Between the motor and the blade plate of a drone's front rotors a spacer is needed, since the blades must turn above the roof: the plate's underside has to sit 6.0 mm over the face of the 17.6 mm motor bell. From the bell's centre, two M1.6 threads lie 6.0 mm to either side, and their screws clamp plate and spacer together; the bell also has a central recess 2.0 mm across and 1.0 mm deep, and the plate is 4.8 mm wide round the screws. The spacer passes on up to 13 mN m and 1.3 N at up to 28,000 rpm, while the plate itself takes the blades' outward pull, and 120,000 a year are needed.

At 28,000 rpm the spacer must be light, central and stiff under two clamping screws. Glass-filled nylon gives a stiff moulding that keeps its height under the clamp better than an unfilled one.

Material stands only where it works. Two posts 4.2 mm across carry the clamp force round the screws. A web 1.6 mm thick joins them through a 3 mm centre post into one piece. The torque asks little of them: 13 N mm over 12 mm is about 1.1 N sideways at each.

A spigot 1.94 mm across and 0.9 mm long enters the bell's recess. It centres the spacer more closely than the screw holes could, which are 1.7 mm at the bell for 1.6 mm threads. It does not centre the plate and the blades: the screws alone do that.

Posts, web and screw holes have 0.6 degrees of draft, so two mould halves release it without a slide.

CAD program (CadQuery, mm):

```python
"""Front riser."""

import cadquery as cq

SLIM_DRAFT = 0.6
MOTOR_SCREW = 1.6
SHAFT_D = 2.0
PIVOT_R = 6.0
RISERS, RISER_D = (6.0, 2.2), 4.2  # lift the front blades over the roof and the rear ones over their arms

PIVOTS = [(0, side * PIVOT_R) for side in (1, -1)]
HUB_HOLE = MOTOR_SCREW + 0.1
height = RISERS[0]

bosses = cq.Workplane("XY").pushPoints(PIVOTS).circle(RISER_D / 2).extrude(height, taper=SLIM_DRAFT)
bar = cq.Workplane("XY").rect(1.6, 2 * PIVOT_R).extrude(height, taper=SLIM_DRAFT)
hub = cq.Workplane("XY").circle((SHAFT_D + 1) / 2).extrude(height, taper=SLIM_DRAFT)
pin = cq.Workplane("XY").circle(SHAFT_D / 2 - 0.03).extrude(-0.9).faces("<Z").chamfer(0.3)
holes = cq.Workplane("XY").pushPoints(PIVOTS).circle(HUB_HOLE / 2).extrude(height, taper=-SLIM_DRAFT)

result = bosses.union(bar).union(hub).union(pin).cut(holes)
```
